Design the latch that keeps a lift-off magazine on its beam. Heights are from the beam's top face, depths from its front wall. The wall has an M3 thread at −36 and, at −16, a stop stud, screwed in after the latch is on: a 3.2 neck under a 4.8 head whose underside stands 2 mm off the wall. The magazine's ledge is at +6.5. Its edge lies 2 mm back over a width of 8, and the space above it is 3.5 deep. A plate slides over the ledge at +8.

The magazine is pressed down from above and must snap in by itself; a ramp under its front edge pushes the latch out. To free it, an operator uses one finger from above, with no tool and at most 10 N. Height over the ledge must be adjustable by a few tenths at assembly. The latch may stand out 8 mm from the wall at rest. Yearly need: 2,400.

A single leaf can be spring, latch and handle at once. I cut it from 0.5 mm hard 301 strip, 11 wide, and bend it with a 2 mm inside radius, four times the thickness.

Two slits split the top in three. The middle, 4 wide, bends inward as a lip that reaches 3.3 deep, so it holds 1.3 mm of ledge with 0.1 above it. The outer two lean out at 45 degrees as ears for the fingertip.

Bending over 42.6 mm above the screw, the leaf has a rate of 3EI/L³, about 0.86 N/mm. It is drawn straight, without the bow of about 0.8 mm that it has when fitted; forming sets it 11 degrees inward above a kink at −20, which puts the loose lip 5.2 mm further in, for about 4.5 N at rest. Another 1.3 mm frees the lip at 5.6 N, with about 490 MPa at the screw head's edge, which hard strip stands.

Both holes are slots with 0.8 mm of adjustment. The upper one is 3.6 wide and clears the stud's neck.

The part in CadQuery (millimetres):

```python
"""Spring hook."""

import math

import cadquery as cq

CLEAR = {2: 2.2, 3: 3.4, 4: 4.5}  # clearance holes by thread
LEDGE_Z = 6.5
HOOK_W, HOOK_T, HOOK_FOOT = 11, 0.5, -40.5
HOOK_R = 4 * HOOK_T  # least radius of hard strip
HOOK_BEND_Z = LEDGE_Z + 0.1 - HOOK_R
LIP, LIP_W, LIP_SLIT = 3.3, 4, 0.6  # the middle of the top is bent inward, over the ledge
EAR, EAR_L, EAR_W, EAR_R = 45, 6, (HOOK_W - LIP_W) / 2 - LIP_SLIT, 1  # its two sides lean outward, for a fingertip
HOOK_SCREW_Z = -36
STUD_Z = -16
STUD_HOLE = 3.6
HOOK_SET = 0.8  # both holes are slots: the lip is set 0.1 over a seated magazine's ledge


def bent_strip(width, angle, flat):
    """The hook's strip from its bend on; a positive angle leans outward."""
    r = math.copysign(HOOK_R + HOOK_T / 2, angle)

    def bend(a):
        a = math.radians(a)
        return -HOOK_T / 2 - r * (1 - math.cos(a)), HOOK_BEND_Z + r * math.sin(a)

    path = (
        cq.Workplane("YZ")
        .moveTo(*bend(0))
        .threePointArc(bend(angle / 2), bend(angle))
        .polarLine(flat, 90 + angle)
    )
    return (
        cq.Workplane("XY", origin=(0, -HOOK_T / 2, HOOK_BEND_Z))
        .rect(width, HOOK_T)
        .sweep(path)
    )


ear, lip = bent_strip(EAR_W, EAR, EAR_L), bent_strip(LIP_W, -90, LIP - HOOK_R)
ear = ear.faces(">Z").edges("not |X").fillet(EAR_R)

hook = (
    cq.Workplane("XY", origin=(0, -HOOK_T / 2, HOOK_BEND_Z))
    .rect(HOOK_W, HOOK_T)
    .extrude(HOOK_FOOT - HOOK_BEND_Z)
    .rarray(LIP_W + LIP_SLIT, 1, 2, 1)
    .rect(LIP_SLIT, HOOK_T)
    .cutBlind(-LIP_SLIT)
    .union(lip)
)
for side in (-1, 1):
    hook = hook.union(ear.translate((side * (HOOK_W - EAR_W) / 2, 0, 0)))
for z, d in (HOOK_SCREW_Z, CLEAR[3]), (STUD_Z, STUD_HOLE):
    hook = hook.cut(cq.Workplane("XZ").center(0, z).slot2D(HOOK_SET + d, d, 90).extrude(HOOK_T))

result = hook
```
